Four equal links carry the squeegee of a floor scrubber behind its steered fork, two on each side, one 40 mm above the other, so that it rises by 60 mm and stays level. Each link joins a pivot on the fork to one on the squeegee, 200 mm away.

The pivots are fixed bronze bushes, 13.95 mm thick, with 7 mm between the seat and a 22 mm flange. On the fork, the eye of another lever ends 25 mm ahead of the pivot's centre, and the arm that rises from this eye swings to within 14 mm of that centre when the scrubbing deck is lifted. If one end of the 960 mm wide blade catches on an edge, the drive's 950 N pull at floor level puts up to 3.3 kN along a link, either way. Dirty water runs over everything. At 300 machines a year we need 1200.

The load runs along the link, so a flat bar is enough: S235, 6 mm thick and 24 wide with round ends, cut by laser. In the 7 mm between seat and flange it keeps 1 mm of play, which leaves room for the coating.

At a pivot hole (24 − 14) × 6 = 60 mm² remain, so 3.3 kN gives 55 MPa. In compression the bar would buckle only at about 22 kN. The 12 mm end radius leaves 13 mm to the neighbouring lever's eye, but only 14 − 12 = 2 mm to its arm when the deck is up. That is enough to pass, but the link's ends must not grow. Between upper and lower link about 15 mm stays free as they swing.

The two holes, 200 mm apart, decide how level the squeegee hangs. They are therefore reamed to 14 mm after cutting, and masked when the link is powder coated. The link is the same from both faces and both ends, so one piece fits all four places.

The part in CadQuery (millimetres):

```python
"""Squeegee link."""

import cadquery as cq

LINK_T = 6
LINK_END = 12
PIVOT_D = 14
WIPER_LINK = 200

length = WIPER_LINK

result = (
    cq.Workplane("XY")
    .workplane(offset=-LINK_T / 2)
    .center(length / 2, 0)
    .slot2D(length + 2 * LINK_END, 2 * LINK_END)
    .extrude(LINK_T)
    .pushPoints([(-length / 2, 0), (length / 2, 0)])
    .circle(PIVOT_D / 2)
    .cutThruAll()
)
```
